- Two per arm set, 40 a year: one retains a shoulder spindle in its bearing, the other compresses a disc spring on the elbow's turntable.
- Both go on an M20 x 1 male thread. Datum: the face that the nut bears on. The spindle's thread begins 1.5 beyond it and ends at 7.5; the turntable's begins at 0.6 and ends at 7.6, and has a flat along it, 9 from the axis.
- Bearing: the inner ring is 23.8 outside and may be touched; the seal and outer ring beside it may not.
- Spring: bore 20.4, touches with its inner edge, 900 N.
- Room: 40 across. Tools reach the free end face, and one side: on the turntable only through an M4 hole in the ring around the nut, 3.5 beyond the datum.
- It is set once to a chosen friction and must then stay put while the joint swings for years.

The same nut serves both places, since the threads match and each asks for a small bearing face.

Its 23.5 nose, 0.6 high, touches only the bearing's inner ring and holds the 30 mm body off the seal. The same nose bears on the spring close to its inner edge. At 7 thick, the nut engages at least 5 of thread. 900 N over half the thread's height gives about 5 MPa, so plain 6061 is enough, turned and threaded in one chucking.

There is little room for a hexagon to be turned by a spanner, so two 2.5 holes on a 25 circle take a pin spanner from the end. They leave 1.25 of metal on either side.

Against creeping loose, an M3 thread runs radially through the wall. It lies 3.5 from the bearing face, level with the hole that the key comes through. Its set screw grips the male thread, or the turntable's flat, at whatever angle the friction was set.

The model, in FreeCAD:

```python
"""Ring nut."""

import FreeCAD as App
import Part
from FreeCAD import Vector

NUT_THREAD = 20
edge = 0.4
foot_edge = 0.24

r_foot = 23.5 / 2
r_ring = 30 / 2
r_bore = NUT_THREAD / 2

outside = [
    (r_foot - foot_edge, 0),
    (r_foot, foot_edge),
    (r_foot, 0.6),
    (r_ring - edge, 0.6),
    (r_ring, 0.6 + edge),
    (r_ring, 7 - edge),
    (r_ring - edge, 7),
]
inside = [
    (r_bore + edge, 0),
    (r_bore, edge),
    (r_bore, 7 - edge),
    (r_bore + edge, 7),
]

points = [Vector(r, 0, z) for r, z in outside + inside[::-1]]
half_section = Part.Face(Part.makePolygon(points + points[:1]))
piece = half_section.revolve(Vector(0, 0, 0), Vector(0, 0, 1), 360)

holes = [
    # Blind holes in the top face, on a bolt circle
    Part.makeCylinder(2.5 / 2, 3.5, Vector(0, 25 / 2, 7), Vector(0, 0, -1)),
    Part.makeCylinder(2.5 / 2, 3.5, Vector(0, -25 / 2, 7), Vector(0, 0, -1)),
    # Radial M3 hole through to the bore
    Part.makeCylinder(3 / 2, 6, Vector(r_ring, 0, 3.5), Vector(-1, 0, 0)),
]

result = piece.cut(holes)
Part.show(result)
```
